Small acetal rollers press a robot's track onto the glass. Each is 36 mm across, 72.5 mm long, with a plain 10 mm bore, and turns directly on the axle you are to design.

The axle stands still between the cheeks of a bent aluminium channel. The cheeks are 3 mm thick and 73.9 mm apart inside, with a 5.5 mm hole on the roller's axis in each. It should also stop the cheeks being drawn together onto the roller.

Crossing a step, one roller may carry 200 N. At full speed it turns at about 180 rpm. There will be water and grit and nobody will grease it. A robot has six, which makes 1,800 a year.

With no grease and plenty of water, the running surface must stay smooth by itself, so the axle is turned from 303 stainless and passivated.

It is 9.85 mm across. The 0.15 mm of play in the roller's bore leaves room for the acetal to swell and for a film of water. Pressure is 200 / (9.85 × 72.5) = 0.28 MPa and rubbing speed about 0.09 m/s, a light duty for dry acetal.

The length is 73.92 mm, the full gap. M5 screws through the cheeks pull them against the axle's ends, and the roller keeps 1.4 mm of end play. In threads 12 mm deep, M5 x 12 screws grip over 9 mm, almost two diameters.

As a beam under a spread load it sees 200 × 74 / 8 = 1,850 N mm, or 20 MPa. A plain rod with small chamfers is enough.

The model, in CadQuery:

```python
"""Roller axle."""

import cadquery as cq

HEAVY = 3.04
G14 = 13.16  # major diameter of G1/4, ISO 228
PITCH = {3: 0.5, 4: 0.7, 5: 0.8, 6: 1, 8: 1.25, 10: 1, G14: 1.337}
CORE = {3: 2.5, 4: 3.3, 5: 4.2, 6: 5, 8: 6.8, 10: 9, G14: 11.8}
POINT = 0.3  # a 118 degree drill's point, in diameters
ROLLER_AXLE_D = 10
ROLLER_TAP = 12
CHANNEL_W = 80


def revolved(profile):
    """A round body from its half section (r, z)."""
    return cq.Workplane("XZ").polyline(profile).close().revolve(360, (0, 0, 0), (0, 1, 0))


def drill_depth(m, depth):
    return depth + 3 * PITCH[m]


def tapped(body, places, m, depth):
    """Blind tapped holes that go in against the z of each place."""
    r, floor = CORE[m] / 2, drill_depth(m, depth)
    hole = revolved([(0, 1), (m / 2, 1), (m / 2, -depth), (r, -depth), (r, -floor), (0, -floor - POINT * 2 * r)])
    for place in places:
        body = body.cut(cq.Workplane(obj=hole.val().moved(place)))
    return body


def rod_profile(d, length, c=0.5):
    return [(0, 0), (d / 2 - c, 0), (d / 2, c), (d / 2, length - c), (d / 2 - c, length), (0, length)]


def roller_axle_profile():
    return rod_profile(ROLLER_AXLE_D - 0.15, CHANNEL_W - 2 * HEAVY, 0.4)


profile = roller_axle_profile()
m = 5
depth = ROLLER_TAP

rod = revolved(profile)
ends = [cq.Location((0, 0, 0), (1, 0, 0), 180), cq.Location((0, 0, profile[-1][1]))]

result = tapped(rod, ends, m, depth)
```
